- Running surface for a motor's shaft seal. The shaft itself is soft steel.
- Datum: mounting face, depths into the motor.
- Shaft journal: 30.008 mm.
- A circlip's front face lies at depth 12 and is the stop behind.
- A pulley hub may stand at depth 0 in front.
- Seal: 35 x 47 x 7 rubber lip seal, depth 2 to 9, lip at about 7.
- Motion: 3,000 rpm rated, 9,000 rpm at most, always with the shaft. Splash water and dust arrive from the front.
- It should be possible to renew it without replacing the shaft.
- 2,000 a year.

At 35 mm and 3,000 rpm the lip rubs at 5.5 m/s, and at 9,000 rpm at 16.5 m/s, with dust about, so the track must be hard and smooth. 100Cr6 tube is turned, hardened to 60 HRC and ground on bore and track.

The bore is 29.978 mm, 0.03 mm tight. That gives about 28 MPa of pressure and 180 MPa of hoop stress, which hardened bearing steel carries easily, and the sleeve cannot creep round.

It is 10.5 mm long, from depth 1.5 to the circlip. That covers the whole seal and stays clear of the pulley. Chamfers of 0.6 mm lead it onto the shaft. They are too small to lead the lip onto it: the front edge is still 33.8 mm across, and DIN 3760 asks for a lead-in from 32 mm. So the seal must be fitted over a smooth cone that starts at 32 mm or less and covers this edge, or the lip may tear or fold.

A groove, 1.5 wide and 0.8 deep, gives a puller its grip. It begins at depth 9.2, just behind the seal, so the lip never runs over it.

The part in FreeCAD (millimetres):

```python
"""Seal sleeve. Z = 0 is its front end, at depth 1.5 from the mounting face; Z runs into the motor."""

import FreeCAD as App
import Part
from FreeCAD import Vector

FRONT_BEARING, FRONT_BEARING_AT = (30, 62, 16), 13.5
FRONT_CLIP = (28.6, 1.5, 3.5)
CAP_AT = 1
SEAL = (35, 47, 7)
SLEEVE_AT, SLEEVE_EDGE = CAP_AT + 0.5, 0.6
PULLER_GROOVE, PULLER_R = (7.7, 9.2), 16.7  # behind the seal
SLEEVE_L = FRONT_BEARING_AT - FRONT_CLIP[1] - SLEEVE_AT
PRESS = 0.015
FRONT_JOURNAL_R = FRONT_BEARING[0] / 2 + 0.004


def ring(inner, outer, start, end):
    base = Vector(0, 0, start)
    return Part.makeCylinder(outer, end - start, base).cut(Part.makeCylinder(inner, end - start, base))


sleeve = ring(FRONT_JOURNAL_R - PRESS, SEAL[0] / 2, 0, SLEEVE_L)
rims = [e for e in sleeve.Edges if isinstance(e.Curve, Part.Circle)]
sleeve = sleeve.makeChamfer(SLEEVE_EDGE, rims)
sleeve = sleeve.cut(ring(PULLER_R, SEAL[0], *PULLER_GROOVE))

result = sleeve
Part.show(result)
```
